Each end of a warehouse robot has a soft strip that feels a touch and protects the switch inside it. It is bonded to the lowest 20 mm of a steel band, whose outline is 720 × 525 mm overall with corners cut at 30° to the end and R60 blends. From the robot's centre, these 20 mm run from x 172 at their lower edge, or 190 at their upper, round the end at x 360 and back along the other side. The switch is a ribbon 12 mm high and 2.7 thick; it has to be replaceable from below, and its lead leaves through a 6 mm hole in the band, 46 mm off the centre line and 11.5 mm above the lower edge. Nothing may stand out more than 12 mm. The strip meets dust, scuffs and 5 to 40 °C. 600 a year.

EPDM stays soft over this temperature range, and moulding gives the strip its bends, so it lies on the band without being forced round the corners. It stands out 10 mm, with edges rounded at 9.5 mm: almost a half-round nose, which slides off what it brushes.

The switch has a slot 3 mm wide and 15.5 mm high, open below, so its adhesive can be cut and the switch renewed while the rubber stays bonded. There is up to 5 mm of rubber in front of the slot to take the scuffs and 2 mm behind it for the bond. The open slot also suits the mould, since a plain blade on the lower half forms it. At the lead's hole the rear wall is cut away over 6 mm.

The slot ends at x 225. Beyond that, the strip only has to finish neatly: it thins from 10 to 2.5 mm over the last 43 mm, and its end slants with the band, leaving a step of 2.5 mm at the bottom and about 5.4 mm near the top. The slant starts right at the strip's lower edge, so that rubber and band end flush. Only 2 mm higher, it would let the end reach 1.8 mm past the band and lap 0.8 mm over the side panel, which starts 1 mm beyond the band and would catch on the rubber as it comes off sideways.

The part in FreeCAD (millimetres):

```python
"""Contact edge."""

import math
import FreeCAD as App
import Part
from FreeCAD import Vector

HALF_L, HALF_W = 360, 262.5
CORNER_R, CORNER_ANGLE, END_FLAT = 60, 30, 108
COS, SIN = math.cos(math.radians(CORNER_ANGLE)), math.sin(math.radians(CORNER_ANGLE))
FACET = (HALF_W - CORNER_R - END_FLAT) / COS  # flat length of a cut corner
BLENDS = [(HALF_L - CORNER_R, END_FLAT), (HALF_L - CORNER_R - FACET * SIN, HALF_W - CORNER_R)]
EDGE_H, EDGE_OUT, EDGE_END, EDGE_SLOPE, EDGE_TAPER = 20, 10, 172, 18, 215  # contact edge
RIBBON_IN, RIBBON_OUT, RIBBON_TOP, RIBBON_END = 2, 5, 15.5, 225  # slot for its switch
RIBBON_LEAD, LEAD_HOLE = (46, 40), 6  # where its lead passes the band: from the centre line, and from the floor, which lies 28.5 below the strip


def mirrored(half):
    """A whole outline from its half on the +x side."""
    return [*half, *[(-x, y) for x, y in reversed(half)]]


def polygon(points):
    """A flat face from its corners."""
    return Part.Face(Part.makePolygon([*points, points[0]]))


def plan(grow=0):
    """The body's outline, grown or inset."""
    (x0, y0), (x1, y1) = BLENDS
    outline = polygon([Vector(x, y, 0) for x, y in mirrored([(x1, -y1), (x0, -y0), (x0, y0), (x1, y1)])])
    return outline.makeOffset2D(CORNER_R + grow)


def make_contact_edge():
    up = Vector(0, 0, EDGE_H)
    edge = plan(EDGE_OUT).extrude(up)
    edge = edge.makeFillet(EDGE_OUT - 0.5, [e for e in edge.Edges if e.BoundBox.ZLength < 1])

    # the ends taper off along the sides
    nose = HALF_W + EDGE_OUT
    half = [(EDGE_END - 5, HALF_W + 2.5), (EDGE_END, HALF_W + 2.5), (EDGE_TAPER, nose - 0.05), (EDGE_TAPER + 5, nose + 1), (400, nose + 1)]
    window = polygon([Vector(x, y, 0) for x, y in [*[(x, -y) for x, y in half], *reversed(half)]])
    edge = edge.common(window.extrude(up).cut(plan().extrude(up)))

    # and are cut to the band's slant, clear of the side panel
    slant = polygon([
        Vector(EDGE_END - EDGE_SLOPE, -300, -EDGE_H),
        Vector(EDGE_END + 2 * EDGE_SLOPE, -300, 2 * EDGE_H),
        Vector(EDGE_END - EDGE_SLOPE, -300, 2 * EDGE_H),
    ])
    edge = edge.cut(slant.extrude(Vector(0, 600, 0)))

    # slot for the ribbon switch, open below
    top = Vector(0, 0, RIBBON_TOP)
    slot = plan(RIBBON_OUT).extrude(top).cut(plan(RIBBON_IN).extrude(top))
    slot = slot.common(Part.makeBox(400 - RIBBON_END, 800, RIBBON_TOP, Vector(RIBBON_END, -400, 0)))
    lead_w = 2 * RIBBON_IN + 1
    lead = Part.makeBox(lead_w, LEAD_HOLE, RIBBON_TOP, Vector(HALF_L - lead_w / 2, RIBBON_LEAD[0] - LEAD_HOLE / 2, 0))
    slot = slot.fuse(lead).removeSplitter()
    return edge.cut(slot).removeSplitter()


result = make_contact_edge()
Part.show(result)
```
